Small free-turning rollers round a wheel are pushed sideways against the printed lugs that hold them. Something has to take that rubbing at each roller end.

- The roller turns on a fixed 10 mm pin.
- Space between roller end and lug: 1.5 mm a side with the roller centred, of which about 0.5 mm must stay free as end play.
- The lug's flat face ends 6.7 mm from the pin's axis on one side, and just under 10 mm from it toward the outside of the wheel.
- The roller's end shows a steel needle bearing, 14 mm across, in a rigid plastic core 26.6 mm across. Round that is a soft tread, which must not be touched.
- Push along the pin: up to 500 N.
- It runs dry, indoors, without maintenance.
- 360 pieces a year.

Acetal slides well without grease against both steel and printed plastic, so a flat ring of it is enough. At 1 mm thick it leaves the 0.5 mm of end play asked for.

The outside diameter is 22 mm. That covers the 14 mm bearing and 4 mm of core all round it, so the washer also keeps the bearing from creeping out. It stops 2.3 mm short of the soft tread, which would grip and wear.

The bore is 10.5 mm, loose on the 10 mm pin, so the washer can turn with either neighbour. Its area is 293 mm², but the lug's face backs only about 230 mm² of that, so 500 N presses there with about 2.2 MPa. That is still far below acetal's yield of some 60 MPa.

It is laser-cut from 1 mm sheet. A flat ring needs no other operation, and 360 a year don't justify a punch or mould.

The part in build123d (millimetres):

```python
"""Thrust washer."""

from build123d import *

THRUST_D = 22
THRUST_BORE = 10.5
THRUST_T = 1
UP = (Align.CENTER, Align.CENTER, Align.MIN)


def rod(d, z0, z1, mode=Mode.ADD):
    """A cylinder from z0 to z1, at each of the current locations."""
    with Locations((0, 0, z0)):
        Cylinder(d / 2, z1 - z0, align=UP, mode=mode)


def circles(piece, *where):
    """The piece's round edges of the given (diameter, z)."""
    return [e for e in piece.edges().filter_by(GeomType.CIRCLE)
            if any(abs(2 * e.radius - d) + abs(e.arc_center.Z - z) < 1e-3 for d, z in where)]


outside = THRUST_D
bore = THRUST_BORE
length = THRUST_T
edge = 0

with BuildPart() as p:
    rod(outside, 0, length)
    Hole(bore / 2)
    if edge:
        chamfer(circles(p, (outside, 0), (outside, length)), edge)

result = p.part
```
